- Connects two 18650 cells in series at one end of a plastic battery box, with up to 2.9 A through it.
- Datum: the ledges it stands on, midway between the cells. The cell axes are 20.4 mm apart and 8.25 mm up.
- It slides down into guides 32.6 mm apart, in a slot 0.7 mm wide. Plastic lugs are then melted over it 6.5 mm above the ledges, lapping 0.65 mm over each outer edge.
- The guides stand 1.8 mm out from the wall behind the contact and stop the body of a cell. One cell meets the contact with its button, 1.2 mm high. If that cell is reversed, its flat end must not touch.
- A coil spring, 5.8 mm inside, is soldered on for the other cell.
- Indoors, 40,000 a year.

The guides decide the face of this part. A button 1.2 high reaches to 0.6 from the wall, but flat 0.5 strip ends 0.1 short of it. I press a pip 0.6 high at each cell axis, which brings the face to 1.1. The button now meets it firmly, while a reversed cell stops at 1.8, still 0.7 away. The other pip, 4.6 across at its base, centres the spring.

The plate is stamped from 0.5 mm mild steel and nickel plated against rust and for soldering. Steel conducts well enough: between the cells it is 12.5 high, about 0.4 milliohm, so 2.9 A loses around 1 mV.

It is 32.4 wide, with 0.1 of play at each side. At 6.5 up each outer edge steps in by 1.5, and the melted lugs close over these shoulders and hold the plate down. Above each pip stands a tag, 4 wide with a 1.6 hole. Corners are rounded to 0.5.

The part in OpenSCAD (millimetres):

```openscad
// Bridge contact, drawn lying on its back: y is the height above the ledges, x = 0 lies midway between the cells, and +z points to them.

$fn = 96;
eps = 0.01;

BOX_FLOOR = 2;
GUIDE_H = 6.5;
LEDGE_H = 1.5;  // the contacts stand on ledges in their guides, clear of the floor's fillet
CONTACT_Z = BOX_FLOOR + LEDGE_H;
CELL_D = 18.5;
CELL_Y = 10.2;
SADDLE_H = 0.5;
CELL_Z = BOX_FLOOR + SADDLE_H + CELL_D / 2;
CONTACT_T = 0.5;
CONTACT_W = 12;
CONTACT_H = 12.5;
TAG_W = 4;
TAG_H = 17;
TAG_HOLE = 1.6;
TAG_HOLE_Z = 14.5;
SHOULDER_W = 1.5;
PIP_D = 3.4;
PIP_H = 0.6;
PIP_Z = CELL_Z - CONTACT_Z;  // meets a cell's button or centres a spring; a reversed cell stops 0.7 short of it
CORNER_R = 0.5;

places = [-CELL_Y, CELL_Y];

// A contact plate with a shoulder on each edge for the box's lugs, and a solder tag over each cell.
module contact_outline() {
    w = 2 * CELL_Y + CONTACT_W;
    translate([-w / 2, 0])
        square([w, GUIDE_H]);
    translate([-w / 2 + SHOULDER_W, 0])
        square([w - 2 * SHOULDER_W, CONTACT_H]);
    for (x = places)
        translate([x - TAG_W / 2, 0])
            square([TAG_W, TAG_H]);
}

// Rounds the inner and outer corners alike.
module rounded(r) {
    offset(r = r) offset(r = -2 * r) offset(delta = r) children();
}

// A pip standing on z = 0, its flank carried on just below.
module pip() {
    translate([0, 0, -eps])
        cylinder(h = PIP_H + eps, r1 = PIP_D / 2 + PIP_H + eps, r2 = PIP_D / 2);
}

difference() {
    union() {
        linear_extrude(CONTACT_T)
            rounded(CORNER_R) contact_outline();
        for (x = places)
            translate([x, PIP_Z, CONTACT_T]) pip();
    }
    for (x = places) {
        translate([x, TAG_HOLE_Z, -eps])
            cylinder(h = CONTACT_T + 2 * eps, d = TAG_HOLE);
        translate([x, PIP_Z, 0]) pip();
    }
}
```
